- Purpose: keep a fluid hose and an air tube above a robot's elbow while it moves.
- Datum: a flat boss on the cast aluminium elbow housing.
- Boss: upright hole, 10 mm across, 20 deep.
- Top: a hose clip, 2 mm thick, with an M4 x 8 screw, seated 139 mm above the boss and free to be set at any angle.
- The elbow swings at up to 225°/s. A snagged hose may pull 100 N sideways, 10 mm above the clip's seat.
- Oil drips on it.
- Robots built: 1,500 a year, one mast each.

The snag decides the section. At the boss, 100 N × 149 mm = 14.9 N m bends a 10 mm rod with 14,900 / 98 = 152 MPa, and the top moves about 1 mm. Heat-treated 42CrMo4 stands several times that, so a harder snag still doesn't leave the mast bent.

One diameter serves the whole length, so bright 10 mm bar needs only its ends turned. The lower 20 mm is taken to 9.96, which leaves a film for adhesive in the hole and needs no thread in the casting. An M4 thread in the top takes the clip's screw with 6 mm of engagement, and the clip can be turned before it is tightened. Nickel plating keeps rust off.

The part in FreeCAD (millimetres):

```python
"""Hose mast."""

import math
import FreeCAD as App
import Part
from FreeCAD import Vector

LEAD_IN = 0.5
PLAY = 0.04  # off the diameter of every spigot
PITCH = 0.7  # M4
MAST_D = 10
MAST_HIGH = 139
MAST_IN = 20


def turned(profile):
    """Revolves a profile of (diameter, z) about the Z axis."""
    points = [Vector(d / 2, 0, z) for d, z in profile]
    face = Part.Face(Part.makePolygon(points + points[:1]))
    return face.revolve(Vector(0, 0, 0), Vector(0, 0, 1), 360)


def tapped(z, thread, pitch, engaged):
    """Blind thread for a screw that goes in so far; the drill goes three pitches further."""
    core, deep = thread - pitch, math.ceil(engaged + 1.5 * pitch)
    end = deep + 3 * pitch
    return turned([(0, z), (thread, z), (thread, z - deep), (core, z - deep), (core, z - end), (0, z - end - 0.18 * core)])


C = LEAD_IN
TOP_C = 0.3

mast = turned([
    (0, -MAST_IN),
    (MAST_D - PLAY - 2 * C, -MAST_IN),
    (MAST_D - PLAY, -MAST_IN + C),
    (MAST_D - PLAY, 0),
    (MAST_D, 0),
    (MAST_D, MAST_HIGH - TOP_C),
    (MAST_D - 2 * TOP_C, MAST_HIGH),
    (0, MAST_HIGH),
])
mast = mast.cut(tapped(MAST_HIGH, 4, PITCH, 6))

result = mast
Part.show(result)
```
